The owner of a model crawler sets its ride height by hand, by moving the upper seat of each shock's coil spring. This part is that seat.

- It travels on the shock body's outside thread, M12 x 0.75.
- The spring is 14.2 mm outside, of 0.9 mm wire with closed ends, and pushes with up to 10 N.
- The shock tower leaves a space 18 mm in diameter round the shock.
- It must stay where it is set while the truck shakes over rock, and mustn't seize on the aluminium body after mud and water.
- 20,000 a year.

With a spring push of only 10 N, strength hardly matters. Thread quality and corrosion do.

I turn the collar from 6061-T6 bar, knurl it, tap it and part it off in one run. It is the same metal family as the body, so the wet thread is no galvanic pair, and a thin anodised layer protects it.

At 15.9 mm over its knurl it covers the 14.2 mm spring all round and stays inside the 18 mm space. It is 3 mm thick, which gives four turns of thread, enough to keep it square under the spring. One turn moves the seat by 0.75 mm, so the owner can set ride height finely.

The owner turns the collar by hand, and a plain rim, a smooth band 2.4 mm wide between 0.3 mm chamfers, would give wet or muddy fingers little hold. So the rim has a straight knurl of 0.8 mm pitch, 0.4 mm deep, rolled in the same run before the bore is drilled. It raises the rim from 15.5 to 15.9 mm, which leaves about 1 mm all round in the 18 mm space. Chamfers of 0.5 mm, cut after it, end its teeth short of the spring's face. Nothing locks the collar but the spring's push and the fine thread's friction. Whether that holds in rough running has to be tested.

The model, in CadQuery:

```python
"""Shock collar. z runs down the shock from the centre of its upper ball; the spring bears on the face at z = 24."""

import cadquery as cq

EDGE = 0.5  # chamfers of the rim, deeper than its knurl
SHOCK_D = 12
COLLAR_D = 15.9  # over the knurl, which is rolled on a rim of 15.5
KNURL_TEETH, KNURL_DEPTH = 61, 0.4  # 0.8 mm pitch
COLLAR_T = 3
COLLAR_Z = 24

grooves = (
    cq.Workplane("XY")
    .polarArray(COLLAR_D / 2, 180 / KNURL_TEETH, 360, KNURL_TEETH)
    .polygon(4, 2 * KNURL_DEPTH)  # its inner corner cuts the groove
    .extrude(COLLAR_Z)
)

collar = (
    cq.Workplane("XY", origin=(0, 0, COLLAR_Z - COLLAR_T))
    .circle(COLLAR_D / 2)
    .extrude(COLLAR_T)
    .faces("|Z")
    .edges()
    .chamfer(EDGE)
    .cut(grooves)
    .faces(">Z")
    .workplane(origin=(0, 0, COLLAR_Z))
    .hole(SHOCK_D)
)

result = collar
```
